The rear arm of a robot's wheel rocker is a rectangular steel tube, 50 mm high and 40 wide with 5 mm walls. Its end is cut at 45° in plan, which leaves an end face of 56.6 x 50 mm round an opening of 42.4 x 40. A caster plate is welded on top right beside this end and pushes up to 4 kN through the tube's walls.

The part asked for closes that end. It should keep floor dirt and water out at this end, help the section hold its shape under the caster, and stay on for good, with nothing standing more than 2 mm past the tube's outside. Yearly need: 4,000.

A plate laid on the cut face is quicker to place than a plug fitted inside the tube, and it needs no close fit. It is laser-cut from S355, the usual partner for welding to structural tube, and 5 mm thick like the tube's walls, so both sides of the weld heat alike.

The size follows from two margins. At 52 x 46 mm it overlaps the opening by 4.8 mm at the ends and 3 mm above and below, so it can't drop in. It also stays 2.3 and 2 mm inside the face's outer edge, which leaves a ledge for a small fillet weld within the tube's outline. Because the face is slanted, the plate's own outer edge stands 1.9 mm past the tube's side.

The corners are rounded to 4 mm, so the bead runs round without a stop. The edges are tumbled before welding. It has no holes, since its whole job is to seal and to tie the four walls together.

The model, in FreeCAD:

```python
"""Tail cap."""

import FreeCAD as App
import Part
from FreeCAD import Vector

PLATE_T = 5
TAIL_H = 50

width, depth, radius = 52, TAIL_H - 4, 4

plate = Part.makeBox(width, depth, PLATE_T, Vector(-width / 2, -depth / 2, 0))
corners = [e for e in plate.Edges if e.BoundBox.ZLength > PLATE_T / 2]
cap = plate.makeFillet(radius, corners)

result = cap
Part.show(result)
```
